Spray nozzles hang under a drone's 16 mm boom tube, each by a flat tang 3 mm thick with a hole for an M3 screw, 15.5 mm below the tube's axis. The tang lies in the vertical plane through that axis. Two of the parts wanted here, one from each side, must grip tube and tang together. The nozzle weighs some 40 g and also feels the pull of its hose. It may not turn when brushed by the crop, yet the depot must be able to move it along the boom, so the tube stays undrilled. With four nozzles on each of 1,000 aircraft, that makes 8,000 pieces a year.

Two equal halves round the tube need only one mould, and 8,000 a year are enough to pay for it. I use PA6-GF30, which stands the spray and doesn't cut into the tube.

Each half is an arch with a 3 mm wall and a foot above and below. The feet start 1.5 mm from the middle plane, so two halves leave a 3 mm gap. Below, the tang fills it and an M3 screw pins it there. Above, the gap stays open, and a second M3 screw at the same 15.5 mm can draw the halves onto the tube.

The clamp is 18 mm long, and the feet are 3.5 mm thick. Feet and tang make a stack of 10 mm, which an M3 × 16 screw and lock nut close. Loosening both screws lets the nozzle slide along the boom.

CAD program (FreeCAD, mm):

```python
"""One half of the nozzle clamp, laid flat: x is the tube's axis, z = 0 the vertical plane through it, and the feet above and below lie along y."""

import math
import FreeCAD as App
import Part
from FreeCAD import Vector

CLEARANCE = {3: 3.4, 4: 4.5, 5: 5.5}
BOOM_D = 16
CLAMP_WALL = 3
NOZZLE_CLAMP_L = 18
NOZZLE_BOLT_Z = 15.5
TANG_T = 3


def tan(angle):
    return math.tan(math.radians(angle))


BOTH = (-1, 1)


def oblong(x, y, z, corner):
    """A wire round the z axis at height z, reaching x and y each way, with rounded corners."""
    arcs = []
    for i, (sx, sy) in enumerate([(1, 1), (-1, 1), (-1, -1), (1, -1)]):
        centre = Vector(sx * (x - corner), sy * (y - corner), z)
        arcs.append(Part.makeCircle(corner, centre, Vector(0, 0, 1), 90 * i, 90 * (i + 1)))
    edges = []
    for arc, following in zip(arcs, arcs[1:] + arcs[:1]):
        edges += [arc, Part.makeLine(arc.Vertexes[-1].Point, following.Vertexes[0].Point)]
    return Part.Wire(edges)


def along_x(d, length):
    """A round bar on the x axis, reaching length each way."""
    return Part.makeCylinder(d / 2, 2 * length, Vector(length, 0, 0), Vector(-1, 0, 0))


d = BOOM_D
length = NOZZLE_CLAMP_L
face = TANG_T / 2
screw_y = NOZZLE_BOLT_Z
hole = CLEARANCE[3]

reach = screw_y + 1.5 * hole
feet = Part.makeBox(2 * length, 2 * (reach + 1), CLAMP_WALL + 0.5, Vector(-length, -reach - 1, face))
clamp = along_x(d + 2 * CLAMP_WALL, length).fuse(feet)

inset = (d - face) * tan(1)
envelope = Part.makeLoft([
    oblong(length / 2, reach, face, 5),
    oblong(length / 2 - inset, reach - inset, d, 5 - inset),
], True, True)
clamp = clamp.common(envelope)

clamp = clamp.cut(along_x(d, length))
for s in BOTH:
    clamp = clamp.cut(Part.makeCylinder(hole / 2, 2 * CLAMP_WALL, Vector(0, s * screw_y, face)))

result = clamp.removeSplitter()
Part.show(result)
```
